- Job: cover and display frame of a heat press's controller, mounted on a moving hand lever.
- Datum: z = 0 on the steel floor, centre of its 120 x 123 mm seat; y negative towards the operator, where a lip 11 mm high stands at y = -63.5.
- Floor: M3 threads at x = ±45, y = ±46, for M3 x 8 screws with 5.6 mm heads, driven from above.
- Touch display, hung in the cover and centred at y = 4: board 100 x 62 x 1.6 mm, glass 85 x 55 mm and 5 mm high on it. Four 2.2 mm tapping screws on a 94 x 55 mm pattern.
- Circuit board below: top at z = 7.6, with a buzzer under x = 20, y = 46.
- The glass must not be squeezed.
- Low voltage only; finger pressure.
- 3,000 a year.

At 3,000 a year a small mould pays, and one moulding can hold the display, the screw seats and the sound holes. I use flame-retardant ABS with 2.5 mm walls and 1 degree of draft, 37 mm high.

The screws go in from above through four wells about 7 mm wide, which clear the heads and end on a 2.5 mm seat. The wells' walls are thinner, 1.6 mm, to limit sink marks.

The display screws up from below into four short bosses with 1.7 mm pilot holes. Their height leaves 0.3 mm between glass and cover, so the cover doesn't rest on the touch surface. The window is 76 x 51 mm, so the cover overlaps the glass on every side.

Twelve 2.5 mm holes sit over the buzzer. The top slopes down by about 5 mm towards the operator, and its edges are rounded.

CAD program (CadQuery, mm):

```python
"""Housing."""

from math import atan2, cos, radians, sin, tan
import cadquery as cq

M3 = 3
M4 = 4
M5 = 5
M6 = 6
M8 = 8
CLEAR = {M3: 3.4, M4: 4.5, M5: 5.5, M6: 6.6, M8: 9}
DRAFT = 1
BOX_W = 120
BOX_L = 123
BOX_H = 37
BOX_WALL = 2.5
BOX_R = 5
BROW_L = 26
BROW_DROP = 5
BOX_SCREWS = (90, 92)
WELL_D, WELL_WALL = 7, 1.6  # the housing's screws go in from above
GLASS = (85, 55, 5)
WINDOW = (76, 51)
DISPLAY_HOLES = (94, 55)
DISPLAY_Y = 4
BOARD_T = 1.6
GRILLE_AT = (20, 46)  # over the buzzer
GLASS_GAP = 0.3  # the housing doesn't press on the touch glass
DISPLAY_Z = BOX_H - BOX_WALL - GLASS_GAP - GLASS[2] - BOARD_T
SIDES = (-1, 1)


def corners(size):
    return [(i * size[0] / 2, j * size[1] / 2) for i in SIDES for j in SIDES]


def rounded_rect(width, length, r):
    return cq.Sketch().rect(width, length).vertices().fillet(r)


def cones(points, origin, r1, r2, height):
    cone = cq.Solid.makeCone(r1, r2, height)
    return cq.Workplane("XY", origin=origin).pushPoints(points).eachpoint(cone, True, True)


def housing_body(inset=0):
    body = (
        cq.Workplane("XY")
        .placeSketch(rounded_rect(BOX_W - 2 * inset, BOX_L - 2 * inset, BOX_R - inset))
        .extrude(BOX_H - inset, taper=DRAFT)
    )
    y, z = BROW_L - BOX_L / 2, BOX_H - inset
    slope = atan2(BROW_DROP, BROW_L)
    t = (80 - inset) * tan(slope / 2)  # from the bend's corner to the ends of its arc
    brow = (
        cq.Workplane("YZ")
        .moveTo(0, z)
        .lineTo(y + t, z)
        .tangentArcPoint((y - t * cos(slope), z - t * sin(slope)), relative=False)
        .lineTo(y - 2 * BROW_L, z - 2 * BROW_DROP)
        .lineTo(y - 2 * BROW_L, 2 * z)
        .lineTo(0, 2 * z)
        .close()
        .extrude(BOX_W, both=True)
    )
    body = body.cut(brow)
    # the rim of the top, without the two edges across it at the bend
    upper = cq.selectors.BoxSelector((-BOX_W, -BOX_L, BOX_H / 2), (BOX_W, BOX_L, 2 * BOX_H))
    x, y = BOX_W / 2 - BOX_R, BOX_L / 2 - BOX_R
    across = cq.selectors.BoxSelector((-x, -y, BOX_H / 2), (x, y, 2 * BOX_H))
    body = body.edges(upper - across).fillet(3.5 - inset)
    r = WELL_D / 2 + inset * WELL_WALL / BOX_WALL
    wells = cones(
        corners(BOX_SCREWS), (0, 0, BOX_WALL - inset), r, r + BOX_H * tan(radians(DRAFT)), BOX_H
    )
    return body.cut(wells)


bosses = cones(
    corners(DISPLAY_HOLES), (0, DISPLAY_Y, DISPLAY_Z + BOARD_T), 2.4, 2.6, 2 * GLASS[2]
).intersect(housing_body(BOX_WALL / 2))

screw_holes = (
    cq.Workplane("XY").pushPoints(corners(BOX_SCREWS)).circle(CLEAR[M3] / 2).extrude(BOX_H)
)
display_holes = (
    cq.Workplane("XY", origin=(0, DISPLAY_Y, DISPLAY_Z))
    .pushPoints(corners(DISPLAY_HOLES))
    .circle(0.85)
    .extrude(BOARD_T + GLASS[2] + 1)
)
window = (
    cq.Workplane("XY", origin=(0, DISPLAY_Y, BOX_H - BOX_WALL))
    .placeSketch(rounded_rect(*WINDOW, 2))
    .extrude(BOX_WALL, taper=3)
)
grille = (
    cq.Workplane("XY", origin=(*GRILLE_AT, BOX_H))
    .rarray(4.5, 4.5, 4, 3)
    .circle(1.25)
    .extrude(-BOX_WALL)
)

housing = (
    housing_body()
    .cut(housing_body(BOX_WALL))
    .union(bosses)
    .cut(screw_holes)
    .cut(display_holes)
    .cut(window)
    .cut(grille)
)

result = housing
```
